A rope block's sheave turns in a slot between two boards. At the tail, where both parts of the rope leave toward the load, a spacer closes the slot. We need 600 a year.

Datum: middle of the shell, distances toward the tail.

- Slot width to hold: 32 mm.
- Outline flush with the boards: end at 109 mm, sides of 170 mm radius giving 168 mm breadth at the middle, corners of 30 mm.
- The sheave's rim reaches 71 mm, its groove bottom 65 mm; it must turn freely.
- The 24 mm rope leaves straight tailward on both sides, its inner edge 56 mm from the centre line. It must not rub here.
- Nobody should be able to reeve the rope between sheave and spacer.
- Two 8 mm rivets pass at 90 mm, 32 mm to each side.
- Clamping and knocks are the only loads, in salt spray.

Two needs pull on the inner face: the sheave must clear it, and a rope must not fit. At 75 mm the face stands 4 mm from the rim and 10 mm from the groove bottom, far too little for a 24 mm rope.

The spacer's sides would foul the departing rope, since they stand 66.6 mm from the centre line at that face. A scoop of 18 mm radius on each side cuts down to 52 mm, 4 mm under the rope's inner edge. It runs lengthwise and dies out toward the tail as the outline narrows, which leaves a thumbnail shape.

The piece is ash, routed from planed strip and oiled, as it only spaces the boards and takes knocks. Its two 8.4 mm rivet holes have 10.8 mm of wood toward the slot, and with two rivets it can't turn.

The model, in OpenSCAD:

```openscad
// Tail spacer.

$fn = 96;

LENGTH = 218;
BREADTH = 168;
SIDE_R = 170;
CORNER_R = 30;
SLOT_W = 32;
SLOT_TAIL = 75;
SCOOP_R = 18;  // rope leads on the tail spacer, just under the line of the sheave's groove
SCOOP_Y = 52;
RIVET_HOLE = 8.4;
RIVET_X = 90;
RIVET_Y = 32;
SIDE_C = SIDE_R - BREADTH / 2;  // from the middle to the centre of a side's arc
EPS = 0.1;

// The whole oval, with its ends cut straight and their corners rounded.
module oval() {
    offset(r = CORNER_R, $fn = 360)
        offset(delta = -CORNER_R)
            intersection() {
                square([LENGTH, 2 * BREADTH], center = true);
                translate([0, SIDE_C]) circle(r = SIDE_R, $fn = 720);
                translate([0, -SIDE_C]) circle(r = SIDE_R, $fn = 720);
            }
}

// What lies beyond the slot: the outline of a spacer.
module oval_end(slot_end) {
    intersection() {
        oval();
        translate([slot_end, -BREADTH]) square([LENGTH, 2 * BREADTH]);
    }
}

module spacer(slot_end) {
    linear_extrude(height = SLOT_W, center = true)
        difference() {
            oval_end(slot_end);
            for (side = [1, -1])
                translate([RIVET_X, side * RIVET_Y]) circle(d = RIVET_HOLE);
        }
}

module scoops() {
    for (side = [1, -1])
        translate([-EPS, side * (SCOOP_Y + SCOOP_R), 0])
            rotate([0, 90, 0])
                cylinder(r = SCOOP_R, h = LENGTH);
}

difference() {
    spacer(SLOT_TAIL);
    scoops();
}
```
